In each powered joint of a walking exoskeleton, this part holds the output bearing in its housing, carries the shaft seal and anchors the end-stop pin. Measured from the housing's face, which is 95 mm across: the bearing's split outer ring, 76 mm in diameter, lies 1 mm inside its bore; six M4 threads stand evenly on an 85 mm circle; and the moving link turns 7.5 mm outside. The seal is 65 x 73 x 4 and runs on a 65 mm sleeve. The hardened 6 mm stop pin stands at a radius of 42.5 mm, midway between two threads, enters a close hole in the housing and takes up to 113 N m of joint torque. Tilting loads on the bearing reach 155 N m. The joint works in dust and splashes, and 400 are needed a year.

The part has to press on the bearing's ring and nowhere else. A 1.1 mm spigot, 75.96 mm across, enters the housing's bore and meets the ring while the flange still stands 0.1 mm off the housing. The screws' pull therefore clamps the split ring shut. But the 0.1 mm gap runs all round, and left empty it would let splashes creep in behind the flange and past the spigot to the bearing, where the shaft seal is no help. So at assembly the flange's face gets a thin coat of silicone sealant from the spigot out to the rim, which fills the gap; the spigot's end stays clean. The sealant is a neutral-curing one, since the acid from the common kind would rust the bearing, and the screws are tightened while it is wet, so that it can't hold the spigot off the ring.

It is a round part with concentric seats, so I turn it from 7075 and drill it afterwards. The seal sits 4 mm deep in a 73 mm bore against a 71 mm shoulder. The flange ends 6.9 mm above the gap, which leaves 0.5 mm to the moving link. The M4 heads are sunk 4.2 mm, so they stay below the face, with 2.7 mm of metal under them. At 155 N m the most loaded screw takes 2 × 155 / (6 × 0.0425) = 1.2 kN.

The pin is pressed into a 5.98 mm hole right through the flange, which is reamed, since a drill alone can't hold that fit. At 113 N m it carries 2.7 kN, and because it runs on into the housing, the screws don't take that in shear.

The model, in CadQuery:

```python
"""Bearing retainer. The housing's face is at z = -19, and outward from it is -Z; the spigot points to +Z."""

import cadquery as cq

SLIP = 0.04
LEAD_IN = 0.5
CLEAR = {3: 3.4, 4: 4.5, 5: 5.5, 6: 6.6}
COUNTERBORE = {3: 6.2, 4: 7.5, 5: 9.2}
HOUSING_R = 47.5
CASE_BACK = -19
ROLLER_D = 76
ROLLER_Z = -18
RELIEF_D = 71
SEAL_D = 73
SEAL_W = 4
RETAINER_Z, RETAINER_PCD, RETAINER_SCREWS, RETAINER_SEAT = -26, 85, 6, -21.8
RETAINER_GAP = 0.1  # filled with silicone sealant at assembly
STOP_R = 42.5
STOP_SEAT = 5.98

RETAINER_PROFILE = [
    (SEAL_D / 2, RETAINER_Z),
    (HOUSING_R, RETAINER_Z),
    (HOUSING_R, CASE_BACK - RETAINER_GAP),
    ((ROLLER_D - SLIP) / 2, CASE_BACK - RETAINER_GAP),
    ((ROLLER_D - SLIP) / 2, ROLLER_Z),
    (RELIEF_D / 2, ROLLER_Z),
    (RELIEF_D / 2, RETAINER_Z + SEAL_W),
    (SEAL_D / 2, RETAINER_Z + SEAL_W),
]

retainer = (
    cq.Workplane("XZ")
    .polyline(RETAINER_PROFILE)
    .close()
    .revolve(360, (0, 0), (0, 1))
)

# Lead-ins on the outer face and on the spigot
retainer = retainer.faces("<Z").edges().chamfer(LEAD_IN)
retainer = retainer.faces(">Z").edges(cq.selectors.RadiusNthSelector(-1)).chamfer(0.3)

# Screws
retainer = (
    retainer.faces("<Z")
    .workplane(origin=(0, 0, RETAINER_Z))
    .polarArray(RETAINER_PCD / 2, 0, 360, RETAINER_SCREWS)
    .cboreHole(CLEAR[4], COUNTERBORE[4], RETAINER_SEAT - RETAINER_Z)
)

# Stop
retainer = retainer.cut(
    cq.Workplane("XY", origin=(0, 0, RETAINER_Z))
    .center(0, -STOP_R)
    .circle(STOP_SEAT / 2)
    .extrude(CASE_BACK - RETAINER_Z)
)

result = retainer
```
